On a kart's floor, thin leads can slip into the wedge where the round side tubes rest on the sheet. A soft edging along each tube has to keep leads of 2 to 3 mm out.

- The tube is 19 mm thick and lies on the floor. Its middle follows an arc of 2,800 mm radius, widest 90 mm ahead of the rear axle, where it is 226 mm from the kart's middle.
- The edging runs between a 19 mm cross tube, 86 mm ahead of the axle, and a 25 mm beam, 698 mm ahead of it.
- It may take up to 10 mm of the floor's width beside the tube.
- No load; dry use, some sunlight.
- Two a year, one left and one right, preferably the same piece.

EPDM stands sunlight and is soft against the leads' insulation. The strip is 4 mm thick, higher than the 3 mm leads, and 6.4 mm wide, which gives the glue something to hold.

I cut it from sheet as an arc. Over its 587 mm length the tube bows by about 15 mm. A straight strip would follow that too: its edges would stretch or shrink by only 3.2 / 2,800, or 0.11%, which hardly loads the glue. The cut arc just lies in place by itself while the glue sets. Its outer edge follows the tube, with a gap of 1.6 mm at the nearest point, too narrow for the leads. Seen from above, each end stops 1.5 mm short of the cross tube and the beam.

The section is a plain rectangle with no top or bottom, so the right-hand piece turned over is the left-hand one. Laser cutting needs no tool for two strips.

CAD program (CadQuery, mm):

```python
"""Side edging."""

import cadquery as cq

TUBE_D = 19
SIDE_X, SIDE_WIDEST_Y, SIDE_R = 226, 90, 2800
CROSS_Y = 86
BEAM_D = 25
BEAM_Y = 698
EDGING = (9.6, 16)
EDGING_T = 4

rear, front = CROSS_Y + TUBE_D / 2 + 1.5, BEAM_Y - BEAM_D / 2 - 1.5
span = cq.Workplane("XY", origin=(0, rear, 0)).box(
    SIDE_X, front - rear, EDGING_T, centered=False
)
result = (
    cq.Workplane("XY", origin=(SIDE_X - SIDE_R, SIDE_WIDEST_Y, 0))
    .circle(SIDE_R - EDGING[0])
    .circle(SIDE_R - EDGING[1])
    .extrude(EDGING_T)
    .intersect(span)
)
```
